Two upright arms hold a robot's tilting camera between them, 120 arms a year. One arm carries the tilt motor. The other carries a plain bearing and the camera's wires. A single piece for both would halve the stock. Datum: the foot's lower edge and the arm's inner face, in mm.

- Tilt axis: 126 up.
- Motor: a flat disc, 42 × 12, outside the inner face, with three M3 threads on a 35 circle. Its 24 hub reaches through to the camera.
- Plain bearing: 25.08 across, pressed in.
- Foot: a 50 wide base with M4 threads 13 up, 12 to each side. Wires cross through an 8 hole, 32 up.
- A flat cover closes the outside against rain.
- The camera turns close to the inner face, so nothing may stand out there.
- Motor torque: 1.5 N m.

Motor, wires and bearing all have to disappear inside the arm, so it is a hollowed plate with a cover. I mill it from 6061-T6, 18 mm thick and 50 mm wide, and anodise it.

From outside, a 43 mm round pocket takes the motor. It is 15 mm deep, which leaves 3 mm over the 12 mm motor for its leads. A 22 mm channel runs down from it to a pocket at the foot, where the wires cross and the M4 heads are hidden. A 3 mm web remains on the camera's side. The motor's screws are countersunk into it, so the inner face stays flat.

A 25 mm hole on the tilt axis does both jobs. The motor's 24 mm hub turns in it freely, and the 25.08 mm bearing presses into it. Turned round, the same piece therefore serves either side. On the bearing's side, though, the motor's three 3.4 mm screw holes have no motor behind them, and left empty they would let rain in to the wires. I close them with three M3 × 8 countersunk screws and nuts, set in sealant. Their heads lie flush in the inner face, and their ends stand 5 mm into the 15 mm pocket.

Two M3 threads for the cover sit in the 14 mm walls beside the channel.

The part in CadQuery (millimetres):

```python
"""Yoke cheek. z = 0 is the foot's lower edge; the inner face lies at y = 34, measured from the middle between the two arms."""

import cadquery as cq

YOKE_HALF = 25
YOKE_Y = 34
TILT_Z = 126
PITCH = {2: 0.4, 3: 0.5, 4: 0.7, 5: 0.8, 6: 1.0, 8: 1.25, 12: 1.5, 16: 1.5, 30: 1.0}
CLEAR = {2: 2.4, 3: 3.4, 4: 4.5, 5: 5.5, 6: 6.6, 8: 9.0}


def tap(x, y, z, size, depth):
    """Blind threads; the core hole goes two pitches deeper."""
    core, end = round(size - PITCH[size], 1), depth + 2 * PITCH[size]
    return (
        cq.Workplane("XY")
        .polyline([
            (0, 0),
            (size / 2, 0),
            (size / 2, -depth),
            (core / 2, -depth),
            (core / 2, -end),
            (0, -end - 0.3 * core),
        ])
        .close()
        .revolve(360, (0, 0), (0, 1))
        .translate((x, y, z))
    )


def sink_head(size):
    """Head diameter for ISO 10642 heads."""
    return round(2.24 * size + 0.1, 1)


CASE_PCD = 35
YOKE_SCREWS = [(-12, 13), (12, 13)]
YOKE_COVER_SCREWS = [(17, 52), (-17, 88)]
YOKE_WIRE_Z = 32
YOKE_OUT = YOKE_Y + 18

inner = cq.Workplane("XZ", origin=(0, YOKE_Y, 0))
outer = cq.Workplane("XZ", origin=(0, YOKE_OUT, 0))
pocket_depth = YOKE_OUT - YOKE_Y - 3

cheek = (
    outer.moveTo(-YOKE_HALF, 0)
    .lineTo(YOKE_HALF, 0)
    .lineTo(YOKE_HALF, TILT_Z)
    .threePointArc((0, TILT_Z + YOKE_HALF), (-YOKE_HALF, TILT_Z))
    .close()
    .extrude(YOKE_OUT - YOKE_Y)
)

pocket = (
    outer.center(0, (5 + 42) / 2)
    .rect(40, 42 - 5)
    .extrude(pocket_depth)
    .edges("|Y")
    .fillet(5.5)
    .union(outer.center(0, (20 + TILT_Z) / 2).rect(22, TILT_Z - 20).extrude(pocket_depth))
    .union(outer.center(0, TILT_Z).circle(43 / 2).extrude(pocket_depth))
)
cheek = cheek.cut(pocket)

cheek = (
    cheek.copyWorkplane(inner)
    .pushPoints([(0, TILT_Z)])
    .hole(25)
    .pushPoints([(0, YOKE_WIRE_Z)])
    .hole(8)
    .pushPoints(YOKE_SCREWS)
    .hole(CLEAR[4])
    # on the bearing's side, screws and nuts in sealant close them
    .center(0, TILT_Z)
    .polarArray(CASE_PCD / 2, 90, 360, 3)
    .cskHole(CLEAR[3], sink_head(3), 90)
)

for x, z in YOKE_COVER_SCREWS:
    cheek = cheek.cut(tap(x, YOKE_OUT, z, 3, 8))

result = cheek
```
